Each gel comb is a thin toothed blade bonded to a spine, and the spine is the part wanted here: two a set, 10,000 a year. It places the blade in the casting tray and is the handle that draws it from the set gel.

From the tray's top edge, on its centre line:
- the tray is 78 mm wide on top, with notches 3.9 mm wide and 2 mm deep across it;
- its channel is 60.7 mm wide at the top and narrows 1° a side; the gel's surface is 16 mm down;
- the blade is 52.8 mm wide and 1.5 mm thick, and its teeth must end 20 mm down;
- side play of the blade must stay under 0.5 mm;
- the next comb is 28 mm away.

Suction resists the pull with about 1.5 N. The comb is rinsed in water.

Height matters most, because it sets the gap under the teeth. A shelf 7 mm wide therefore rests on the tray's top edge, and the blade butts against the shelf's underside. The spine's lower edge stays 0.2 mm clear of the notch floor, so only the shelf sets the height.

The spine is 3.5 mm thick, which leaves 0.2 mm a side in the notch. Below the shelf, shoulders reach 7 mm into the channel and centre the comb within 0.33 mm. Their corners are chamfered 1.5 mm to lead in, and they end 9 mm above the gel.

A rebate 1.5 mm deep and 53.2 mm wide takes the blade flush and gives a bond 7 mm high. It accepts blades with other tooth counts. Three tabs, up to 13.5 mm high, give the fingers a grip; the tallest ends 18 mm above the tray's top edge.

It is injection moulded in polycarbonate, parted through the middle of the tabs.

The model, in build123d:

```python
"""Comb spine."""

from math import radians, tan
from build123d import *

DRAFT = 1
LEAN = tan(radians(DRAFT))
GEL_W = 60
TRAY_FLOOR = 3
TRAY_H = 24
WING_W = 78
SEAT_H = 2
SPINE_T, SHELF_W, SHELF_T, SPINE_H, LAP = 3.5, 7, 2, 4.5, 7
SHOULDER_PLAY, SHOULDER_LEAD = 0.3, 1.5  # the spine's shoulders centre the comb between the tray's walls
COMB_TABS = [(-29.5, 16, 14.5), (0, 21, 18), (29.5, 16, 14.5)]  # middle, width, top
TEETH = 6
TOOTH_PITCH = 9
TOOTH_GAP = 1.2
BLADE_T = 1.5
BLADE_W = TEETH * TOOTH_PITCH - TOOTH_GAP


def trapezium(low, high, z0, z1):
    """Corners of a trapezium that is `low` wide at z0 and `high` wide at z1."""
    return (-low / 2, z0), (low / 2, z0), (high / 2, z1), (-high / 2, z1)


shoulders = GEL_W + 2 * (LEAN * (TRAY_H - TRAY_FLOOR - LAP) - SHOULDER_PLAY)
with BuildPart() as spine:
    with BuildSketch(Plane.YZ) as face:
        with Locations((0, 0.2 - SEAT_H)):
            Rectangle(WING_W - 3, SPINE_H + SEAT_H - 0.2, align=(Align.CENTER, Align.MIN))
        for y, width, top in COMB_TABS:
            with Locations((y, 0)):
                Polygon(*trapezium(width, width - 2.5, SPINE_H, top), align=None)
        fillet([v for v in face.vertices() if v.Y > SPINE_H + 1], 2.5)
        Rectangle(shoulders, LAP, align=(Align.CENTER, Align.MAX))
        chamfer(face.vertices().group_by(Axis.Y)[0], SHOULDER_LEAD)
    extrude(amount=SPINE_T / 2, both=True)
    fillet([e for e in spine.edges() if abs(e.center().X) > 1 and e.center().Z > 0], 0.7)
    with BuildSketch():
        SlotOverall(WING_W + 2, SHELF_W, rotation=90)
    extrude(amount=SHELF_T)
    # Rebate that takes a blade of any tooth count
    with BuildSketch(Plane.YZ.offset(SPINE_T / 2)):
        Rectangle(BLADE_W + 0.4, LAP, align=(Align.CENTER, Align.MAX))
    extrude(amount=-BLADE_T, mode=Mode.SUBTRACT)

result = spine.part
```
